In a hollow robot drive, the output's angle has to reach a sensor board at the opposite end. This part turns with the output and carries a magnet holder there. Take the gearbox boss's end face as datum. The boss is 19.97 mm across with a 10 mm bore and six M2.5 threads on a 15 mm circle; the drum bolted to it leaves a 1 mm space in a 20 mm pilot. The holder has a 9 mm socket whose floor lies 64 mm behind the datum. Between them, a rotor with a 10 mm bore spins at up to 9500 rpm, and the board has a 10 mm hole. Wires with 21 mm² of total section must pass through the middle, safe from the rotor. We need 24 a year.

Everything happens between a 10 mm bore and a bundle of wires. An outside diameter of 8.97 mm leaves 0.5 mm to the spinning rotor and slides into the holder's 9 mm socket. A 7.8 mm bore gives 48 mm², so the wires fill 44 % of it. The wall that remains is just under 0.6 mm.

Stainless 303 is stiff enough to be turned that thin and needs no coating in a narrow gap. The flange is 1 mm thick and 19.97 mm across, so the drum's pilot centres it. Six 2.7 mm holes let the output's own screws clamp it, so the tube can't slip against the output. The bore is chamfered by 0.5 mm at the flange, where wires enter. Tube and flange are one turned piece, which keeps the far end true.

CAD program (build123d, mm):

```python
"""Sense tube. Brings the output's angle back through the encoder board, and shields wires from the rotor. The output's own screws clamp its flange in the drum's pilot. The boss's end face is at z = 69.5, and the magnet holder lies toward z = 0."""

from build123d import *

BOSS_BOLTS = (15, 6, 0)
BOSS_Z = (63, 69.5)
SENSE_D, SENSE_BORE, SENSE_Z = 9, 7.8, 5.5  # the wires fill 44 % of this bore
SENSE_TUBE = [(SENSE_BORE, SENSE_Z), (SENSE_D - .03, SENSE_Z, .3), (SENSE_D - .03, BOSS_Z[1]), (19.97, BOSS_Z[1]), (19.97, 70.5, .3), (SENSE_BORE, 70.5, .5)]
CLEAR = {2: 2.4, 2.5: 2.7, 3: 3.4, 4: 4.5, 5: 5.5}
DOWN = (Align.CENTER, Align.CENTER, Align.MAX)
CUT = Mode.SUBTRACT


def corners(profile):
    """A turned profile as (radius, z) points, with its chamfers cut."""
    points, out = [Vector(p[0] / 2, p[1]) for p in profile], []
    for k, (p, here) in enumerate(zip(profile, points)):
        ends = [here + (points[i] - here).normalized() * p[2] for i in (k - 1, (k + 1) % len(points))] if len(p) > 2 else [here]
        out += [(round(v.X, 4), round(v.Y, 4)) for v in ends]
    return out


def outline(points, radius=0, plane=Plane.XY, grow=0):
    """A polygon with rounded corners."""
    if sum(a[0] * b[1] - a[1] * b[0] for a, b in zip(points, [*points[1:], points[0]])) < 0:
        points = points[::-1]
    with BuildSketch(plane) as sketch:
        Polygon(*points, align=None)
        if grow:
            offset(amount=grow, kind=Kind.INTERSECTION)
        if radius:
            fillet(sketch.vertices(), radius + grow)
    return sketch.sketch


def turn(profile, mode=Mode.ADD):
    revolve(outline(corners(profile), plane=Plane.XZ), Axis.Z, mode=mode)


def facing(point, normal, across=None):
    return Location(Plane(point, x_dir=across, z_dir=normal))


def circle_of(bolts, z=0, way=1):
    d, count, first = bolts
    return [Rot(0, 0, first + 360 * k / count) * facing((d / 2, 0, z), (0, 0, way), (1, 0, 0)) for k in range(count)]


def drill(places, d, depth):
    """Holes that enter against each place's z."""
    with Locations(*places):
        Cylinder(d / 2, depth, align=DOWN, mode=CUT)


with BuildPart() as tube:
    turn(SENSE_TUBE)
    drill(circle_of(BOSS_BOLTS, 70.5), CLEAR[2.5], 1)

result = tube.part
```
